- Two long coil springs, one inside the other, would bow and rub when squeezed. This piece stands between them and keeps both straight.
- Datum: the piston's ledge on which it stands.
- Piston: a round step, 158.15 mm across and 24 high, rises from that ledge.
- Outer neighbour: a spring of 170 mm inside diameter, 824 mm long as fitted.
- Inner neighbour: a spring of 154 mm outside diameter.
- At full stroke the opposite floor comes to 530 mm from the ledge.
- Load: sideways rubbing only, in grease. It must not work loose as the piston moves 293 mm to and fro.
- Closed housing, no water; no access without a press.
- 300 a year.

The gap between the springs is 8 mm a side, so the natural answer is a thin tube. I take mild steel tube of 165.1 mm with a 4 mm wall, face both ends and bore only the foot. That leaves about 2.5 mm to the outer spring and 1.5 mm to the inner one: close enough to stop bowing, with room for grease.

The tube is 510 mm long. At full stroke it stops 20 mm short of the opposite floor, so it never carries the springs' load.

There is no room for screws, so it is pressed on. The foot is bored to 158.0 for 25 mm, against a step of 158.15. Stretching it by 0.15 mm gives at most 210,000 x 0.15 / 158 = 199 MPa, below the steel's 235. The 3.55 mm wall then grips with about 9 MPa, which holds some 12 kN at a friction of 0.12.

The outer edges and the free end's bore have 1 mm chamfers, so no coil catches.

CAD program (build123d, mm):

```python
"""Spring guide."""

from collections import namedtuple
from build123d import *

Ring = namedtuple("Ring", "bore outer width")
Spring = namedtuple("Spring", "wire outer coils free step pocket")  # it stands on a step of the piston and in a pocket of the floor
MIDDLE_SPRING = Spring(27, 224, 14.75, 1050, 10, 14)
INNER_SPRING = Spring(19, 154, 21.25, 1015, 34, 24)
SPRING_TUBE = Ring(157.1, 165.1, 510)
SPRING_TUBE_SEAT = 158


def section_of(profile):
    """A half section through (radius, height) points; a third number rounds that corner."""
    with BuildSketch(Plane.XZ) as half:
        with BuildLine():
            Polyline(*[p[:2] for p in profile], close=True)
        make_face()
        for p in profile:
            if len(p) > 2:
                fillet(half.vertices().sort_by_distance((*p[:2], 0))[0], p[2])
    return half.sketch


def sleeve_section(bore, outer, low, high, edge=0.5):
    a, b = bore / 2, outer / 2
    return [(a + edge, low), (b - edge, low), (b, low + edge), (b, high - edge), (b - edge, high), (a + edge, high), (a, high - edge), (a, low + edge)]


SPRING_TUBE_GRIP = INNER_SPRING.step - MIDDLE_SPRING.step + 1
SPRING_GUIDE = sleeve_section(*SPRING_TUBE[:2], 0, SPRING_TUBE.width, 1)[1:-1]
SPRING_GUIDE_SEAT = [(SPRING_TUBE.bore / 2, SPRING_TUBE_GRIP + 2), (SPRING_TUBE_SEAT / 2, SPRING_TUBE_GRIP), (SPRING_TUBE_SEAT / 2, 0.5), (SPRING_TUBE_SEAT / 2 + 0.5, 0)]

with BuildPart() as guide:
    revolve(section_of(SPRING_GUIDE + SPRING_GUIDE_SEAT), Axis.Z)

result = guide.part
```
